- Link between the elbow casting and the wrist flange of a robot arm. Four wires run inside, in a bundle 6 mm wide.
- Datum: the elbow casting's shoulder. The wrist flange's shoulder faces it, 274.4 mm away. Both shoulders are 75 mm across.
- Each neighbour enters with a spigot 69.86 mm in diameter and 22 mm long.
- Each spigot has a 4 mm radial hole, 6 mm from its shoulder. Both holes lie on one line along the link, and they set the elbow and wrist axes parallel.
- Usual load: 5 kg, 423 mm from the datum. It should bend this link by less than 0.1 mm at the load.
- Worst load: 240 Nm of bending at the elbow end, when the arm hits something and the elbow's brake slips.
- Steam and oil splashes.
- 4,000 a year.

Stiffness and alignment decide this part. An extruded 6061-T6 tube, 75 mm across to run flush with both shoulders and 3 mm thick, has a second moment of 440,000 mm⁴. The 5 kg then bends it by about 0.04 mm at the load.

Each end is turned out to 70 mm for 23 mm. That leaves a 0.07 mm bond line round the spigot and 1 mm of spare depth, so the tube's end seats on the shoulder and sets the length. The wall is 2.5 mm there. At 240 Nm it sees 240,000 × 37.5 / 374,600 = 24 MPa, or about 70 MPa beside a pin hole, where the alloy yields near 276.

Glue carries the load. A 4 mm cross pin at each end, 6 mm in and on one line, sets the angle while the glue is wet. The tube is anodised against the kitchen air.

CAD program (build123d, mm):

```python
"""Forearm tube."""

from functools import cache
from build123d import *

FOREARM = 392.25
PILOT_H = 3.2
SLIP = 0.02
STANDOFF_H = 6
BOARD_T = 1.6
COVER_T = 1.52
POST_H = 14
CAP_POST_H = 6
BRAKE_T = 1.21
BRAKE_OVERLAP = 1.5
LINING_T = 1
BRAKE_WASHER_T = 0.91
DISC_HUB_H = 3.8
VH_H = 16.5
VH_ROW_R = 28.4
VH_ROW_ANGLE = 30
VH_SPACING = 8.9
BUS_WIRE_D = 0.9
WIRE_GAP = 0.05


def around(r, angles, z=0):
    return [Rot(0, 0, a) * Pos(r, 0, z) for a in angles]


def in_row(r, angle, offsets):
    """Places on a tangent, with x along it and y outward."""
    return [Rot(0, 0, angle - 90) * Pos(-offset, r, 0) for offset in offsets]


class Size:
    """The sizes of one joint module, and the levels that follow from them. Names in _r are radii."""

    def __init__(self, **sizes):
        self.__dict__.update(sizes)
        self.mouth = self.lip + self.gap
        self.seam_angles = [a for a in range(0, 360, self.seam_step) if a % 180]
        self.gear_angles = [(k + 0.5) * 360 / self.gear_screws for k in range(self.gear_screws)]
        self.cam_front = self.gear_front + PILOT_H + 0.8
        self.shaft_r, self.bearing_r, self.bearing_w = self.bearing[1] / 2, self.bearing[2] / 2, self.bearing[3]
        self.rotor_seat_r, self.hub_seat_r, self.brake_hub_r = self.shaft_r - 0.5, self.shaft_r - 1.5, self.shaft_r + 3
        self.spring_z = self.gear_back + self.bearing_w
        self.room_r = self.barrel_r - self.rim_wall
        self.disc_z = self.plate_z - 2
        self.disc_hub_z = self.disc_z - DISC_HUB_H
        self.circlip_z = self.disc_hub_z - self.circlip_t
        self.brake_r, self.brake_z = self.catch_r + BRAKE_OVERLAP, self.circlip_z - BRAKE_WASHER_T - LINING_T - BRAKE_T
        self.lining_levels = (self.brake_z - LINING_T, self.brake_z + BRAKE_T)
        self.washer_levels = (self.lining_levels[0] - BRAKE_WASHER_T, self.lining_levels[1] + LINING_T)
        self.saddle_r = round(self.tube_r) + 5
        self.journal_r = self.tube_r - SLIP
        self.harness_w = 2 * (BUS_WIRE_D + self.wire_d) + 3 * WIRE_GAP
        self.board_z = self.plate_z + STANDOFF_H
        self.board_top = self.board_z + BOARD_T
        self.hub_z, self.tube_top = self.board_top + 1.5, self.board_top + 12
        self.cover_z = self.board_top + POST_H
        self.cap_seat = self.cover_z + COVER_T + CAP_POST_H
        self.reader_r = self.magnet_r + 5.8


SMALL = Size(
    name="Small", barrel_r=38, seam_r=37.5, port_z=49, port_x=45.65, lip=2, gap=4.2,
    top=104.5, rim_z=72.5, rim_slope=23, rim_wall=2.5, cap_draft=1.2, cap_round=8, panels=((132, 28, 78), (158, 16, 94)),
    post_r=29, post_angles=(60, 180, 300), plate_screw_angles=(30, 92, -39, -80), brake_plug_angle=164, reader_angle=240,
    screw=3, seam_step=36, seam_screw_l=8, washer=(6, 0.5), hexagon=(5.5, 2),
    circle_r=32.5, twist=12, spigot_r=27.5, window=10,
    gear=14, gear_r=35, ring_r=25, race_r=27, flex_r=17.8, register_r=19, gear_circle_r=32, ring_circle_r=22,
    gear_front=5, cam_back=15.5, gear_face=16, gear_back=30.5, gear_screws=8, gear_screw_l=20, ring_screw_l=16, seal_w=4,
    cam_screw=2, cam_screw_l=8, cam_circle_r=11, collar_r=13.5, collar_t=4, shoulder_r=8.5, shaft_bore_r=4.5,
    bearing=("6802", 15, 24, 5, 17.9), preload=75, wall=3.5, pockets=(),
    stator_r=30, air_r=18, stack=(40.5, 53.5), end_turn=5,
    catch_r=22, brake_arm=(6, 2.2), flats=10.8, clutch_force=40, clutch_free=6.7, shim_r=9,
    circlip_t=1, circlip_r=5.75, circlip_w=1.8, circlip_lug=3.3,  # DIN 471
    disc_r=15, tube_r=7.938 / 2, tube_seat_r=3.75, tube_bore_r=2.85, bush_r=9.525 / 2, bush="5/16 x 3/8",
    plate_z=70, plate_screw_kind="ISO4762", plate_screw=2.5, plate_screw_r=32.6, notch=(24, 9), magnet_r=15.5, cover_r=23, grommet_r=5, pad=(19, 18, 16),
    plug_r=29.3, plug_h=VH_H, plug_pitch=3.96, plug_amps=10, wire_d=1.5, riser=(33, -1.5), saddle_angle=270,
    power_plugs=in_row(VH_ROW_R, VH_ROW_ANGLE, (VH_SPACING / 2, -VH_SPACING / 2)), power_plug="3.96 mm header JST B2P-VH with keyed crimp plug VHR-2N",
    motor_plug=around(29.3, [79])[0] * Rot(0, 0, 90), lead_way=((13, 6),),  # beyond the post, to leave the two power headers their room
    motor_pitch=2.54, motor_plug_w=5.8, motor_plug_h=12, motor_plug_amps=4, lead_d=1.2,
    rated=11, peak=28, torque_constant=0.09, peak_amps=4,
    grams=dict(case=175, ring=135, cam=32, stator=215, rotor=60, inner=2.5, outer=4.5),
)
FORE_R, FORE_BORE_R, FORE_COLLAR = 37.5, 34.5, 2
PLUG_IN = 22
TUBE_SEAT = 0.5
TUBE_PIN_D, TUBE_PIN_L, TUBE_PIN_Z = 4, 6, 6  # a cross pin clocks each lap, so that the elbow and wrist axes are parallel
BEND_X = 64
FORE_TUBE_L = FOREARM - SMALL.port_x - SMALL.mouth - FORE_COLLAR - BEND_X


def outline(profile):
    """Corner points of a profile; a third number on a point chamfers that corner."""
    points = []
    for k, (u, v, *edge) in enumerate(profile):
        corner = Vector(u, v)
        sides = [Vector(profile[j % len(profile)][:2]) for j in (k - 1, k + 1)]
        cut = [corner + (side - corner).normalized() * edge[0] for side in sides] if edge else [corner]
        points += [(p.X, p.Y) for p in cut]
    return points


def side_view(profile):
    """A profile of (r, z) or (x, z) points as a face in the XZ plane."""
    return Face(Wire.make_polygon([(u, 0, v) for u, v in outline(profile)]))


def turned(profile):
    with BuildPart() as piece:
        revolve(side_view(profile), Axis.Z)
    return piece.part


@cache
def bore(*steps, point=False):
    """A hole from the origin toward -z in steps of (diameter, depth), with or without the drill's point."""
    profile, z = [(0, 0)], 0
    for d, depth in steps:
        profile += [(d / 2, z), (d / 2, z := -depth)]
    return turned(profile + [(0, z - 0.3 * steps[-1][0] * point)])


def drill(hole, places):
    with Locations(*places):
        add(hole, mode=Mode.SUBTRACT)


OUTWARD = Rot(0, 90, 0)  # turns z to +x


def cross_pin_place(r, angle, z):
    return Rot(0, 0, angle) * Pos(r, 0, z) * OUTWARD


def tube_pin_places(r, angle, length):
    return [cross_pin_place(r, angle, z) for z in (TUBE_PIN_Z, length - TUBE_PIN_Z)]


FORE_PINS = tube_pin_places(FORE_R, 0, FORE_TUBE_L)


def cut_pin_holes(*places):
    drill(bore((TUBE_PIN_D, TUBE_PIN_L + 3)), [place * Pos(0, 0, 1) for place in places])


def tube_profile(outer_r, bore_r, length):
    seat_r, lap = bore_r + TUBE_SEAT, PLUG_IN + 1
    return [(seat_r, 0, 0.5), (outer_r, 0, 0.2), (outer_r, length, 0.2), (seat_r, length, 0.5), (seat_r, length - lap), (bore_r, length - lap), (bore_r, lap), (seat_r, lap)]


@cache
def make_forearm_tube():
    with BuildPart() as tube:
        revolve(side_view(tube_profile(FORE_R, FORE_BORE_R, FORE_TUBE_L)), Axis.Z)
        cut_pin_holes(*FORE_PINS)
    return tube.part


result = make_forearm_tube()
```
